One part at the quadcopter's tail holds both antennas and anchors the battery leads. Datum: aircraft centre, x aft, z from the floor; sizes in mm.

- Deck top at z = 15.15, top plate at 40.15. Round posts, 5 diameter, join them at (109, ±15.5). M3 screws come up through the deck at (109, ±8.5).
- SMA jack: flange seat at (115.5, 0, 30), pointing aft and 39 degrees up; 6.5 hole, hexagon 8 across flats. It must not turn when the antenna is screwed on.
- Receiver dipole: soft hub 5 x 34.6, lying across at x = 129, z = 19.5, with 1.2 wires at its ends and its feeder from the front. It pushes in without tools.
- Two 4.4 battery leads, side by side, cross x = 91 at z = 34.75. A tie just ahead of the mount takes tugs aft on the plug.

The mount goes in from above, before the top plate. Keep metal away from the dipole. 2,000 a year.

The shape has a leaning wall, undercut lips and a saddle. A mould would need slides, which 2,000 a year hardly repay, so it is printed in PA12 powder. Nylon also keeps metal off the dipole and lets the lips flex.

Two 5 mm cheeks have grooves of 5.4 mm that slide down the posts and take sideways and fore-and-aft loads. Two bosses with pockets for M3 heat-set inserts let the deck screws draw it down.

The antenna wall is 2.5 mm thick. Behind it a hexagonal pocket, 8.4 mm across flats and 1.5 mm deep, keeps the jack from turning.

The dipole drops into a trough between end walls. Two pairs of lips, 5 mm long with a 4.5 mm mouth, snap over its 5 mm hub. A slot in front lets the feeder out.

The saddle is 9.4 mm wide for two leads that measure 9 mm together. It is open at the top, so they are laid in; the top plate closes it, and the tie bears on its front.

The part in FreeCAD (millimetres):

```python
"""Tail mount. Slides down between the two tail standoffs and is screwed to the deck. It holds both antennas and takes the pull on the battery leads."""

import math
import FreeCAD as App
import Part
from FreeCAD import Vector

ARM_T = 7.5
BOTTOM_T = 3
DECK_T = 3
BUTTON_HEAD_H = 1.65  # ISO 7380 M3
STANDOFF_D, STANDOFF_L, SPACER_L = 5, 25, 12
Z_BOTTOM = BUTTON_HEAD_H
Z_ARM = Z_BOTTOM + BOTTOM_T
Z_DECK = Z_ARM + ARM_T
Z_BAY = Z_DECK + DECK_T
Z_TOP = Z_BAY + STANDOFF_L
M3_CLEAR = 3.2
INSERT_D, INSERT_L = 4, 4  # heat-set insert M3
TAIL_POST = (109, 15.5)
MOUNT_SCREW = (TAIL_POST[0], 8.5)  # draws the tail mount down on the deck
BOARD_T = 1.6
VTX_CAN = (34, 24, 3.2)
Z_VTX = Z_BAY + SPACER_L
BATTERY_LEAD_D = 4.4  # 12 AWG silicone
ANTENNA_AT, ANTENNA_RISE = (115.5, 0, 30), 39
SMA_HOLE = 6.5
SMA_AF = 8
MOUNT_WALL, MOUNT_WALL_W, MOUNT_FLOOR, CHEEK_T, MOUNT_PLAY = 2.5, 14, 2, 5, 0.2
CHEEK_EDGE = ((104.5, Z_BAY, 0), (127, Z_BAY, 0), (121, 25, 3), (125, 31, 2), (114, Z_TOP - MOUNT_PLAY, 2), (104.5, Z_TOP - MOUNT_PLAY, 0))
DIPOLE_X = 129
DIPOLE_Z = 19.5
DIPOLE_HUB_D = 5
DIPOLE_WIRE_D = 1.2
SMA_POCKET_H, COAX_WAY = 1.5, 3
BOSS_D, BOSS_H = 7.4, 6  # round the inserts
GUIDE_X, GUIDE_T, GUIDE_ARM, GUIDE_SLOT, GUIDE_WALL = 91, 4, 3, 9.4, 2  # saddle for the battery leads, which the top plate closes
Z_BATTERY_LEAD = Z_VTX + BOARD_T + VTX_CAN[2] + BATTERY_LEAD_D / 2 + 0.6
CLIP_D, CLIP_L, CLIP_END_T = 2 * (DIPOLE_Z - Z_BAY), 38, 1.5
LIP_L, LIP_BORE, LIP_MOUTH = 5, 4.85, 4.5  # two pairs of short lips grip the dipole's soft hub
XZ = App.Rotation(Vector(1, 0, 0), 90)
YZ = App.Rotation(Vector(1, 1, 1), 120)


def pair(point):
    return [(point[0], -point[1]), (point[0], point[1])]


def profile(corners, place):
    """A face through corners (x, y, radius), drawn in XY and then placed."""
    points, bends = [Vector(x, y, 0) for x, y, _ in corners], []
    for k, (corner, (_, _, r)) in enumerate(zip(points, corners)):
        back, on = (points[k - 1] - corner).normalize(), (points[(k + 1) % len(points)] - corner).normalize()
        half = back.getAngle(on) / 2
        leg = r / math.tan(half)
        middle = corner + (back + on).normalize() * (r / math.sin(half) - r)
        bends.append((corner + back * leg, middle, corner + on * leg))
    edges = []
    for k, (start, middle, end) in enumerate(bends):
        edges.append(Part.LineSegment(bends[k - 1][2], start).toShape())
        if corners[k][2]:
            edges.append(Part.Arc(start, middle, end).toShape())
    face = Part.Face(Part.Wire(edges))
    face.Placement = place
    return face


def both_ends(half):
    return [*half, *[(-x, y, r) for x, y, r in reversed(half)]]


ANTENNA_PLACE = App.Placement(Vector(*ANTENNA_AT), App.Rotation(Vector(0, 1, 0), 90 - ANTENNA_RISE))

post_y, cheek_x, top = TAIL_POST[1], CHEEK_EDGE[0][0], Z_TOP - MOUNT_PLAY
inside, saddle = post_y - CHEEK_T, Z_BATTERY_LEAD - BATTERY_LEAD_D / 2 - MOUNT_PLAY
trough, loose = CLIP_L / 2 - CLIP_END_T, DIPOLE_HUB_D + MOUNT_PLAY

cheeks = [profile(CHEEK_EDGE, App.Placement(Vector(0, y, 0), XZ)).extrude(Vector(0, CHEEK_T, 0)) for y in (-post_y, inside)]
floor = Part.makeBox(DIPOLE_X - cheek_x, 2 * post_y, MOUNT_FLOOR, Vector(cheek_x, -post_y, Z_BAY))
arms = [
    Part.makeBox(cheek_x - GUIDE_X, GUIDE_ARM, GUIDE_T, Vector(x, y - GUIDE_ARM / 2, top - GUIDE_T))
    for x, y in pair((GUIDE_X, inside + GUIDE_ARM / 2))
]

guide_place = App.Placement(Vector(GUIDE_X, 0, 0), YZ)
guide = Part.makeBox(GUIDE_T, 2 * (inside + GUIDE_ARM), GUIDE_T, Vector(GUIDE_X, -inside - GUIDE_ARM, top - GUIDE_T))
width = GUIDE_SLOT + 2 * GUIDE_WALL
cradle = profile(both_ends([(width / 2, saddle - GUIDE_WALL, 2 + GUIDE_WALL), (width / 2, top, 0)]), guide_place)
slot = profile(both_ends([(GUIDE_SLOT / 2, saddle, 2), (GUIDE_SLOT / 2, top, 0)]), guide_place)
guide = guide.fuse(cradle.extrude(Vector(GUIDE_T, 0, 0))).cut(slot.extrude(Vector(GUIDE_T, 0, 0)))

mount = floor.multiFuse([*cheeks, *arms, guide]).removeSplitter()

for x, y in pair(MOUNT_SCREW):
    foot = Vector(x, y, Z_BAY)
    mount = mount.fuse(Part.makeCylinder(BOSS_D / 2, BOSS_H, foot))
    mount = mount.cut(Part.makeCylinder(INSERT_D / 2, INSERT_L, foot))
    mount = mount.cut(Part.makeCylinder(M3_CLEAR / 2, BOSS_H, foot))

wall_l = 2 * post_y - CHEEK_T
wall = Part.makeBox(MOUNT_WALL_W, wall_l, MOUNT_WALL, Vector(-MOUNT_WALL_W / 2, -wall_l / 2, 0))
wall = wall.cut(Part.makeCylinder(SMA_HOLE / 2, MOUNT_WALL))
# the pocket keeps the jack from turning
hex_r = (SMA_AF / 2 + MOUNT_PLAY) / math.cos(math.pi / 6)
hex_points = [Vector(hex_r * math.cos(k * math.pi / 3), hex_r * math.sin(k * math.pi / 3), -SMA_POCKET_H) for k in range(6)]
hexagon = Part.Face(Part.makePolygon(hex_points + hex_points[:1])).extrude(Vector(0, 0, SMA_POCKET_H))
pocket = Part.makeCylinder(MOUNT_WALL_W / 2 - 0.5, SMA_POCKET_H, Vector(0, 0, -SMA_POCKET_H)).cut(hexagon)
mount = mount.multiFuse([part.transformed(ANTENNA_PLACE.toMatrix()) for part in (wall, pocket)]).removeSplitter()

dipole = Vector(DIPOLE_X, 0, DIPOLE_Z)
r, y = CLIP_D / 2, -CLIP_L / 2
corner = Part.makePolygon([Vector(0, y, -r), Vector(-r, y, -r), Vector(-r, y, 0)])
bend = Part.Arc(Vector(-r, y, 0), Vector(r * math.sqrt(0.5), y, r * math.sqrt(0.5)), Vector(0, y, -r)).toShape()
clip = Part.Face(Part.Wire([*corner.Edges, bend])).extrude(Vector(0, CLIP_L, 0))
mount = mount.fuse(clip.translated(dipole)).removeSplitter()

# the dipole drops into a trough between two end walls, and snaps under the lips next to them
for bore, mouth, reach in ((loose, loose, trough - LIP_L), (LIP_BORE, LIP_MOUTH, trough), (DIPOLE_WIRE_D + 0.6, DIPOLE_WIRE_D + 0.6, CLIP_L)):
    m, neck = mouth / 2, math.sqrt(bore**2 - mouth**2) / 2
    sides = [(m, neck), (m, CLIP_D / 3), (m + 1, CLIP_D / 3 + 2), (-m - 1, CLIP_D / 3 + 2), (-m, CLIP_D / 3), (-m, neck)]
    points = [Vector(x, -reach, z) for x, z in sides]
    bed = Part.Arc(points[-1], Vector(0, -reach, -bore / 2), points[0]).toShape()
    opening = Part.Face(Part.Wire([*Part.makePolygon(points).Edges, bed])).extrude(Vector(0, 2 * reach, 0))
    mount = mount.cut(opening.translated(dipole))

# its feeder leaves by this slot
coax_l = CLIP_D / 2 + 1
mount = mount.cut(Part.makeBox(coax_l, COAX_WAY, CLIP_D, Vector(DIPOLE_X - coax_l, -COAX_WAY / 2, DIPOLE_Z - COAX_WAY / 2)))

for x, y in pair(TAIL_POST):
    mount = mount.cut(Part.makeCylinder(STANDOFF_D / 2 + MOUNT_PLAY, STANDOFF_L, Vector(x, y, Z_BAY)))

result = mount.removeSplitter()
Part.show(result)
```
